Each ceiling ram on our plastering machine stands on a pivot, so that it can tilt while the mast is plumbed. Design the fixed half of that pivot.

The ram's lower end is a fork: 28 mm in diameter, with a slot 16.3 mm wide. From the pivot's axis the slot reaches 22 mm up, and the fork's legs reach 10 mm down. An 8 mm dowel, 28 long, joins the two; it must sit tight in your part and turn in the fork.

Below is a welded steel tube, 25.4 mm wide, its top 19 mm under the pivot's axis. It runs front to back, the same way as the ram tilts, by up to 5.7° each way. The ram pushes down with up to 1.57 kN. Dusty and damp; 600 a year.

The slot asks for a tongue just under 16.3 mm thick. Bright-drawn flat bar of 15.9 by 25.4 mm gives that with 0.4 mm of play, so the lug is a length of S235 sawn from stock and welded upright on the tube. Hot-rolled bar won't do: it may be 0.5 mm over size, and then jams in the slot. The lug leaves about 4.8 mm of tube on each side for the weld.

The cut length is 31 mm: 19 mm below the pivot and 12 mm above. Tilted by 5.7°, the lug's top corner reaches 13.2 mm up in a slot that ends at 22. The fork's legs swing down to 11.1 mm and stay 7.9 mm off the tube.

The cross hole is reamed to 7.98 mm, so the dowel presses in and turns only in the fork. Pressure in the hole is 1,570 / (8 × 15.9) = 12 MPa, far below what mild steel takes.

The part in CadQuery (millimetres):

```python
"""Ram lug."""

import cadquery as cq

INCH = 25.4
RAM_LUG = 5 / 8 * INCH
RAM_LUG_HIGH = 19

result = (
    cq.Workplane("XY", origin=(0, 0, -RAM_LUG_HIGH))
    .rect(RAM_LUG, INCH)
    .extrude(RAM_LUG_HIGH + 12)
    .cut(cq.Workplane("YZ").circle(7.98 / 2).extrude(RAM_LUG, both=True))
)
```
